- In a rolling camera head, this piece carries the roll motor, the slip ring, the index switch and a board shelf.
- Datum: roll axis and the bearing housing's rear face; y sideways, z up.
- Housing: four M2.5 threads at (±19.5, -7.5) and (±14, 15). Its metal begins 16 mm from the axis.
- Roll gear and pinion turn 0.5 mm ahead of that face. The pinion's nose runs in a steady fixed in the housing, which sets the mesh before this piece's screws are tightened.
- Motor, behind: axis at z = 17.5, 16 mm across, 6 mm pilot 1.5 long, 3 mm shaft, M2 threads 5.5 to each side.
- Slip ring: 15.5 mm across, on the axis.
- Index switch: 3 mm across, at y = -10.5.
- Shelf, behind: M2.5 threads at (±5, -18.3).
- A can with a 54 mm bore slides over everything.
- Nitrogen must pass from back to front.
- Peak motor torque 0.4 N m; 150 a year.

Everything here is a matter of hole positions, so it's a flat disc, milled and drilled from 4 mm 6061 plate. At 52.5 mm across it clears the can by 0.75 mm all round.

The front face must be flush. The gears run 0.5 mm ahead of it, and the shelf's screws lie against the housing's metal. The motor's M2 heads therefore sink 2.1 mm into counterbores, and the shelf's screws are countersunk 0.1 mm below the surface. The motor's pilot has a 6 mm seat 1.7 mm deep from behind, with a 3.5 mm hole for the shaft. At 0.4 N m each motor screw takes 0.4 / 0.011 = 36 N.

The slip ring sits in a 15.6 mm hole. Two 3.1 mm holes lie 10.5 mm to each side of the axis: one takes the index switch, the other lets the nitrogen through.

The part in CadQuery (millimetres):

```python
"""Roll plate. x runs to the rear, and the housing's rear face lies at x = -204."""

import cadquery as cq

SIDES = (-1, 1)
CLEAR = {1.6: 1.8, 2: 2.4, 2.5: 2.9, 3: 3.4, 4: 4.5, 5: 5.5, 6: 6.6}
CAN_BORE = 54
ROLL_PLATE_X = (-204, -200)
ROLL_MODULE = 0.5
ROLL_TEETH = (14, 56)
INDEX_R = 10.5
ROLL_MOTOR_Z = ROLL_MODULE * sum(ROLL_TEETH) / 2
ROLL_PLATE_SCREWS = [(s * y, z) for y, z in ((19.5, -7.5), (14, 15)) for s in SIDES]
SHELF_SCREW = (5, -18.3)

front, back = ROLL_PLATE_X
front_face = cq.Workplane(cq.Plane(origin=(front, 0, 0), xDir=(0, -1, 0), normal=(-1, 0, 0)))
back_face = cq.Workplane("YZ", origin=(back, 0, 0))
sunk_head = 2.24 * 2.5 + 2 * 0.1  # For ISO 10642 heads.

result = (
    cq.Workplane("YZ", origin=(front, 0, 0))
    .circle((CAN_BORE - 1.5) / 2)
    .extrude(back - front)
    .copyWorkplane(back_face)
    .pushPoints([(0, ROLL_MOTOR_Z)])
    .cboreHole(3.5, 6, 1.7)
    .copyWorkplane(front_face)
    .pushPoints([(0, 0)])
    .hole(15.6)
    .pushPoints([(s * 5.5, ROLL_MOTOR_Z) for s in SIDES])
    .cboreHole(CLEAR[2], 4.2, 2.1)
    .pushPoints([(s * INDEX_R, 0) for s in SIDES])
    .hole(3.1)  # one for the index switch, one for the nitrogen
    .pushPoints(ROLL_PLATE_SCREWS)
    .hole(CLEAR[2.5])
    .pushPoints([(s * SHELF_SCREW[0], SHELF_SCREW[1]) for s in SIDES])
    .cskHole(CLEAR[2.5], sunk_head, 90)
)
```
